- Sits between the two ball bearings of a slow robot joint and keeps their inner rings apart. It turns with the shaft.
- Bearings: 6804. The inner ring is 20 bore and 23.8 outside; the outer ring starts at 24.3.
- Distance between the inner rings: 36 mm.
- Housing bore between the bearings: 29 mm. It stands still.
- Shaft: 19.99 mm, with a 1 mm chamfer on its end. It is pushed through last, when the spacer is already shut in and cannot be seen or reached.
- Axial load: take 100 N, from someone pulling the limb.
- Three a robot, 180 a year.

The difficulty is assembly: a plain sleeve would drop to the bottom of the housing and block the shaft. So the spacer has a belly of 28 mm, which leaves 0.5 mm all round in the 29 mm bore.

The bore is 20.5 mm. Lying at the bottom, the spacer is 0.5 mm off centre and its edge stands 0.25 mm into the shaft's path. The shaft's 1 mm chamfer lifts it over that.

For the last 2 mm at each end the outside drops to 23.6 mm, so the spacer touches only the inner rings. The end faces have 107 mm², and 100 N put 1 MPa on them, so aluminium is ample.

It is turned and bored from 6061 bar in one hold, parted, and then faced to 36 mm, the one length that matters.

The part in CadQuery (millimetres):

```python
"""Bearing spacer. Lies between the two inner rings; its belly centres it in the housing until the shaft is in."""

import cadquery as cq

BEARING_BORE = 20
BEARING_W = 7
BEARING_PROUD = 2
HUB_L = 48
HUB_BORE = 29


def sleeve(outer, bore, length):
    return cq.Workplane("XY").circle(outer / 2).circle(bore / 2).extrude(length)


HUB_SEATS = (BEARING_W - BEARING_PROUD, BEARING_W)
SPACER_L, SPACER_END, SPACER_STEP, SPACER_D, SPACER_BORE = HUB_L - sum(HUB_SEATS), 23.6, 2, HUB_BORE - 1, BEARING_BORE + 0.5

result = sleeve(SPACER_END, SPACER_BORE, SPACER_L).union(
    sleeve(SPACER_D, SPACER_BORE, SPACER_L - 2 * SPACER_STEP).translate((0, 0, SPACER_STEP))
)
```
